Fitters hook on and check two toothed belts on a robot arm through a window of 40 × 20 mm in the belt housing, and the window needs a cover. It lies on a flat milled into the round housing, which reaches 33.5 mm to each side of the window's centre lengthwise, and 15 mm and 16 mm across. At 15 mm the motor plate stands 7 mm above the flat, and at 16 mm a shoulder of the housing rises. Two M4 threads stand on the long centre line, 27 mm either side of the centre. The cover carries no load but must keep spatter and grinding dust off the belts, and it comes off only for service. We build 1,200 arms a year with one window each.

A flat plate is all the window needs. It is laser-cut from 3 mm aluminium sheet and painted; at 1,200 a year a press tool isn't worth making.

The plate is 66 × 29 mm with 5 mm corners. It laps the window by 13 mm at the ends, where the screws are, and by 4.5 mm along the sides, and it stays inside the flat all round, by 0.5 mm at the tightest, beside the motor plate. The two holes are 4.5 mm for M4. Each leaves nearly 4 mm to the plate's end and almost 5 mm to the window. With only two screws, 3 mm of thickness keeps the long sides flat on their seat.

The part in FreeCAD (millimetres):

```python
"""Belt lid."""

import FreeCAD as App
import Part
from FreeCAD import Vector

CLEAR = {3: 3.4, 4: 4.5, 5: 5.5, 6: 6.6, 8: 9, 10: 11}  # ISO 273
LID_T = 3
WINDOW_SCREWS = [(-27, 0), (27, 0)]


def box_plan(x0, x1, y0, y1, r, thickness):
    box = Part.makeBox(x1 - x0, y1 - y0, thickness, Vector(x0, y0, 0))
    corners = [e for e in box.Edges if e.BoundBox.ZLength > thickness / 2]
    return box.makeFillet(r, corners)


def lid(blank, holes, thickness=LID_T):
    for x, y, d in holes:
        blank = blank.cut(Part.makeCylinder(d / 2, thickness + 2, Vector(x, y, -1)))
    return blank


belt_lid = lid(box_plan(-33, 33, -14.5, 14.5, 5, LID_T), [(x, y, CLEAR[4]) for x, y in WINDOW_SCREWS])

result = belt_lid
Part.show(result)
```
